A laser range finder spins at 300 rpm on top of a cleaning robot. This part covers it and turns with it.

- Heights are from the floor, other sizes from the spin axis; the finder looks toward −y.
- The carrier below has a flat top at height 70.6, 1.6 mm thick, and a rim of 31.95 mm radius. Screws of 2.2 × 6.5 mm come up through it at x ±27.4, y 0.
- A drive belt runs round the carrier up to height 67.2.
- The finder fills 40 × 34 mm up to height 87.5. Its two lenses, 7.4 mm across, look out at x −14 and x 11, height 82.5, and end at y −26.
- A fixed cover surrounds everything, with a 36.4 mm inner radius and a ceiling at height 92.5.
- Dust must be kept off the optics.
- 500,000 a year.

This is a light spinning cap, so I chose ABS, injection moulded, with walls of about 1.7 to 1.9 mm and a 1.6 mm roof. Being round, with its two screw posts opposite each other, it adds little imbalance.

The skirt reaches down to height 67.4, just above the belt, and fits round the carrier's rim with 0.2 mm of gap. That centres the hood and keeps dust out from below. Outside, its 34 mm radius leaves at least 2.4 mm to the fixed cover, or 2.3 mm over the film on the eyes, and its top at 91 mm leaves 1.5 mm.

Two 4.4 mm posts hang from the roof to the carrier's top and clear the finder by about 5 mm. The screws bite 4.9 mm, but the 1.7 mm pilot holes run 17 mm deep, so that the posts are not long solid bars, which cool slowly. Their last 1.8 mm under the roof is solid; a slight sink there is hidden by the fixed cover.

The eyes are 8 mm holes, 0.3 mm larger in radius than the lenses. A single slide forms both. The lenses end about 3 and 4 mm behind the wall, so through bare holes dust would enter and settle on them. A strip of clear polycarbonate film, 42 × 14 mm and 0.2 mm thick, is therefore glued round the outside over both eyes. Centred on the pair, it laps the wall by 3 mm above and below them and by 3.7 mm at its ends. It comes die-cut with its adhesive on, left out in a 10 mm round over each eye, and is laid on in a jig. The film reflects about a tenth of the light each way, which costs a little range, and it bends the beam slightly, so I ask the scanner's designer to have the finder calibrated through it, with the hood screwed on.

The model, in build123d:

```python
"""Scanner hood."""

import math
from build123d import *

DRAFT, DEEP = 1, 0.6  # degrees: usual, and on deep walls
BELT_Z = 66.4
ROTOR_R = 32
PILOT = {2: 1.6, 2.2: 1.7, 2.9: 2.3}


def discs(d, *places):
    with BuildSketch() as sketch, Locations(*(places or [(0, 0)])):
        Circle(d / 2)
    return sketch.sketch


AHEAD = Plane.XZ  # sketch x, y = x, z; extruded toward the front


def drafted(sketches, z0, z1, draft=DRAFT, on=Plane.XY):
    """Solids that have the sketches' size at z0 and narrow toward z1."""
    solids, way = [], Vector(0, 0, math.copysign(1, z1 - z0))
    for sketch in sketches if isinstance(sketches, list) else [sketches]:
        for face in sketch.faces():
            solid = Solid.extrude(face.moved(Pos(0, 0, z0)), (0, 0, z1 - z0))
            if draft:
                walls = [f for f in solid.faces() if abs(f.normal_at().Z) < 0.5]
                solid = solid.draft(walls, Plane((0, 0, z0), z_dir=way), draft)
            solids.append(solid.moved(on.location))
    return solids


def pad(sketches, z0, z1, draft=DRAFT, on=Plane.XY):
    add(drafted(sketches, z0, z1, draft, on))


def pocket(sketches, z0, z1, draft=DRAFT, on=Plane.XY):
    add(drafted(sketches, z0, z1, draft, on), mode=Mode.SUBTRACT)


def holes(d, places, z0, z1, on=Plane.XY):
    pocket(discs(d, *places), z0, z1, 0, on)


def bosses(screw, places, root, tip, depth=8, d=None, pilot=PILOT):
    """Screw bosses from root to tip, with their pilot holes."""
    pad(discs(d or 2 * screw + 0.2, *places), tip, root, -DEEP)
    pocket(discs(pilot[screw], *places), tip, tip + math.copysign(depth, root - tip), DEEP)


ROTOR_Z = 69
HOOD_TOP = 91
OPTICS_Z = 82.5
HOOD_SCREWS = [(27.4, 0), (-27.4, 0)]
LENS_X = (-14, 11)


def hood_room():
    return drafted(discs(2 * ROTOR_R + 0.3), BELT_Z + 1, HOOD_TOP - 1.6, DEEP)[0]


with BuildPart() as hood:
    pad(discs(2 * ROTOR_R + 4), BELT_Z + 1, HOOD_TOP)
    fillet(hood.edges().group_by(Axis.Z)[-1], 1)
    add(hood_room(), mode=Mode.SUBTRACT)
    bosses(2.2, HOOD_SCREWS, HOOD_TOP - 1.6, ROTOR_Z + 1.6, 17, 4.4)
    holes(8, [(x, OPTICS_Z) for x in LENS_X], 20, 36, AHEAD)  # a clear film, glued on outside, keeps dust out of them

result = hood.part
```
